- Needed: the rear panel of a robot base, where all supply lines plug in. 800 a year, indoors, plugs handled daily.
- Datum: centre line of the base at floor level; first number across, second up.
- Seat: a milled face 136 wide up to 58 high and 128 from 62 to 116, narrowing to 96 at 151. Its opening is 98 wide from 13 to 124 high, then narrows to 44 at 145; a slot 109 wide crosses it from 112 to 131.
- M4 threads in the seat: (±56, 20), (±56, 100), (±43, 140).
- It carries:
  - a round plate, 92 across, with two large sockets whose flanges need a 73 mm window; four M3 screws on an 83 circle
  - four M8 bulkhead unions for air, nuts 13 across flats
  - one 9-pin D-sub, fitted from behind
  - an M4 earth stud
  - a small hatch, 56 × 24, on two M3 screws 48 apart, over a spare opening
- The sockets arrive already wired.

Everything here is holes in a flat panel, so it is laser-cut from 2 mm DC01, then tapped and zinc-plated. Steel gives the earth stud a conducting panel, and 2 mm holds four turns of an M3 thread, so the hatch and socket plate need no nuts behind.

The round plate is the largest item and sets the layout. Its 73 mm window sits at (13, 55), off centre, which frees a strip for the four air unions in a column at −41, 15 mm apart. Their nuts, 15 mm across the corners, just fit at that pitch and stay clear of the round plate's edge. The D-sub and the hatch share the row at 123, above the window, with the earth hole at (36, 104).

The outline is 124 wide and runs from 4 to 149 high, with its top corners cut to follow the seat. It stays off the floor and laps the opening on every side.

The part in CadQuery (millimetres):

```python
"""Connector plate."""

import cadquery as cq

CLEAR = {2.5: 2.9, 3: 3.4, 4: 4.5, 5: 5.5, 6: 6.6, 8: 9}

PANEL_SCREWS = [(s * a, b) for a, b in [(56, 20), (56, 100), (43, 140)] for s in (1, -1)]
PANEL_T = 2
BASE_DSUB_AT, EARTH_AT = (-25, 123), (36, 104)
SOCKET_PLATE_AT = (13, 55)
HATCH_AT, HATCH_SCREWS = (21, 123), [(24, 0), (-24, 0)]
BASE_AIR = [(-41, 43 + 15 * k) for k in range(4)]
DSUB_LOCKS = [(12.5, 0), (-12.5, 0)]


def window(at, width, height, r):
    return cq.Workplane("XY").center(*at).rect(width, height).extrude(PANEL_T).edges("|Z").fillet(r)


plate = (
    cq.Workplane("XY")
    .polyline([(62, 4), (62, 116), (47, 149), (-47, 149), (-62, 116), (-62, 4)])
    .close()
    .extrude(PANEL_T)
    .edges("|Z")
    .fillet(3)
)

# panel screws, earth, socket plate and air holes
plate = (
    plate.faces(">Z").workplane(origin=(0, 0, PANEL_T))
    .pushPoints([*PANEL_SCREWS, EARTH_AT]).hole(CLEAR[4])
    .faces(">Z").workplane(origin=(0, 0, PANEL_T))
    .pushPoints([SOCKET_PLATE_AT]).hole(73)
    .faces(">Z").workplane(origin=(0, 0, PANEL_T))
    .pushPoints(BASE_AIR).hole(8.4)
)

# D-sub cutout with its locks, and the hatch
plate = (
    plate.cut(window(BASE_DSUB_AT, 18, 10, 2))
    .cut(window(HATCH_AT, 38, 16, 3))
    .faces(">Z").workplane(origin=(*BASE_DSUB_AT, PANEL_T))
    .pushPoints(DSUB_LOCKS).hole(3.2)
)

# M3 threads for the hatch and socket plate
result = (
    plate.faces(">Z").workplane(origin=(*HATCH_AT, PANEL_T))
    .pushPoints(HATCH_SCREWS).hole(3)
    .faces(">Z").workplane(origin=(*SOCKET_PLATE_AT, PANEL_T))
    .polarArray(83 / 2, 45, 360, 4).hole(3)
)
```
